- Shaft of a hand grain mill: it feeds maize forward and turns a grinding disc. At least 5 kg/h at 25 turns a minute, maize at 0.7 kg a litre.
- Datum: the barrel's front mouth.
- Behind it: barrel, 33 mm clear, to 74 mm; 17 mm bearing, 74 to 97 mm; crank hub, 108.5 to 123.5 mm, with a 14 mm square hole that narrows by 4° a side, drawn on by an M6 screw with a 5.8 mm neck.
- Ahead: disc with a 13.06 mm square hole, 7.3 to 21.3 mm; a 2.5 mm collar and a 2.5 mm spring clip beyond; 12 mm bearing from 30.5 mm; an 8 mm thrust ball centred at 43.2 mm, behind a ring with a 7 mm hole, 38.7 to 39.1 mm.
- The crank turns clockwise, seen from its own end.
- 24 N m; 600 N toward the ball; 3 mm of slide, 2.7 mm of it toward the ball.
- Wet food. Yearly need: 50,000.

Feeding away from a clockwise crank takes a left-hand helix. The flight is 30 mm across, 1.5 mm clear of the barrel, with 22 mm pitch. Its groove, about 75 mm² at 12.6 mm mean radius, sweeps 5.9 cm³ a turn, or 6.2 kg/h when full. Thick flanks at 42° and an 8 mm root radius suit sand casting in iron, so the helix stays as cast and tinned; only journals, seats, ends and the clip's hole are cut.

The journals are 16.8 and 11.8 mm, each with 0.2 mm of play. The disc's seat is a 13 mm square, 13.7 mm long, so the disc stands upright. It is the weakest section in torsion: 24,000 / (0.208 x 13³) = 53 MPa. The tail's square tapers by 4° a side and wedges into the crank without play. Its end is bored 6.3 mm for the screw's neck, then threaded.

At the front a 6 mm pip, 4 mm long, reaches through the ring, and a cup in it centres the ball.

The model, in CadQuery:

```python
"""Auger, drawn along z with the crank's end up. x is the place along the shaft; its zero lies 52 mm behind the barrel's front mouth, which is FACE_X."""

from math import atan2, cos, degrees, hypot, radians, tan
import cadquery as cq

FACE_X = -52
DISC_T = 7
DISC_HUB_L = 14
GAP = 0.3
DISC_X = FACE_X - DISC_T - GAP  # the turning disc's face
JOURNAL_D, HUB_X = 16.8, 56.5
SQUARE = 13
TAPER_SQUARE = 14
TAPER = 4
TAKE_UP = 1
RUN_OUT_D = 9.525  # the flats run out in the cutter's radius, a little before the crank's hub
TAIL_END, TAIL_D, TAIL_TAP, TAIL_BORE, TAIL_SINK = 70, 14.2, 21, 6.3, 5.5  # bored for the crank screw's plain neck
FLIGHT_D, PITCH, CREST, FLANK, ROOT_R, FLIGHT_FROM, FLIGHT_TO = 30, 22, 2.5, 42, 8, -54, 19  # left hand
NOSE_D, NOSE_X, PIP_D, PIP_L, CUP_D, CUP_ANGLE = 11.8, -88, 6, 4, 5, 118  # the ball runs in the pip's cup, far enough behind its ring to take up the discs' wear
COLLAR_T = 2.5
PIN_D = 2.5
PIN_HOLE = 2.6
COLLAR_X = DISC_X - DISC_HUB_L - COLLAR_T
FLIGHT_END, STEP_X, PIN_X = FLIGHT_FROM - 0.3, COLLAR_X + COLLAR_T + 0.3, COLLAR_X - PIN_D / 2
CUP_X = NOSE_X - PIP_L + CUP_D / 2 / tan(radians(CUP_ANGLE / 2))
CRANK_SCREW = (6, 5.8, 12.5, 20.5, 35, 10, 8)


def taper_half(x):
    """Half the width of the crank's square at x."""
    return TAPER_SQUARE / 2 - (x - HUB_X) * tan(radians(TAPER))


def run_outs():
    """For a flat of the disc's seat and one of the crank's: the run-out's centre and the flat's far end, as offset and x."""
    r, root = RUN_OUT_D / 2, HUB_X - TAKE_UP
    return [[(SQUARE / 2 + r, x) for x in (DISC_X, STEP_X - r)],
            [(taper_half(x) + r / cos(radians(TAPER)), x) for x in (root, TAIL_END + r)]]


def auger_flight():
    """The cast helix along z, which is the shaft's x."""
    r, half, slope, start = FLIGHT_D / 2, (PITCH - CREST) / 2, tan(radians(FLANK)), FLIGHT_FROM - PITCH / 2
    path = cq.Wire.makeHelix(PITCH, PITCH, r, lefthand=True)
    outer = (r + 0.5, -half - 0.5 / slope)
    groove = (
        cq.Sketch()
        .polygon([outer, (r + 0.5, half + 0.5 / slope), (r - half * slope, 0), outer])
        .vertices("<X")
        .fillet(ROOT_R)
    )
    turn = cq.Workplane("XZ").placeSketch(groove).sweep(path, isFrenet=True)
    flight = (
        cq.Workplane("XZ")
        .polyline([(0, FLIGHT_FROM - 3), (r / 2, FLIGHT_FROM - 3), (r, FLIGHT_FROM),
                   (r, FLIGHT_TO - 3), (r / 2, FLIGHT_TO), (0, FLIGHT_TO)])
        .close()
        .revolve(360, (0, 0, 0), (0, 1, 0))
    )
    for k in range(-1, 5):
        flight = flight.cut(turn.translate((0, 0, start + k * PITCH)))
    return flight


j, n, tip = JOURNAL_D / 2, NOSE_D / 2, NOSE_X - PIP_L

flats = cq.Workplane("XZ")
for (x0, z0), (x1, z1) in run_outs():
    flats = flats.moveTo((x0 + x1) / 2, (z0 + z1) / 2).slot2D(
        hypot(x1 - x0, z1 - z0) + RUN_OUT_D, RUN_OUT_D, degrees(atan2(z1 - z0, x1 - x0))
    )
flats = flats.extrude(j, both=True)

shaft = (
    cq.Workplane("XZ")
    .polyline([(0, CUP_X), (CUP_D / 2, tip), (PIP_D / 2, tip), (PIP_D / 2, NOSE_X),
               (n - 0.5, NOSE_X), (n, NOSE_X + 0.5), (n, STEP_X), (j, STEP_X),
               (j, HUB_X), (TAIL_D / 2, TAIL_END), (0, TAIL_END)])
    .close()
    .revolve(360, (0, 0, 0), (0, 1, 0))
)

below = cq.Workplane("XY", origin=(0, 0, FLIGHT_END)).circle(FLIGHT_D).extrude(-PITCH)
part = auger_flight().cut(below).union(shaft)
for angle in range(0, 360, 90):
    part = part.cut(flats.rotate((0, 0, 0), (0, 0, 1), angle))

part = (
    part.faces(">Z")
    .workplane(origin=(0, 0, TAIL_END))
    .cboreHole(CRANK_SCREW[0], TAIL_BORE, TAIL_SINK, TAIL_TAP)
)
pin_hole = cq.Workplane("XZ").moveTo(0, PIN_X).circle(PIN_HOLE / 2).extrude(j, both=True)

result = part.cut(pin_hole)
```
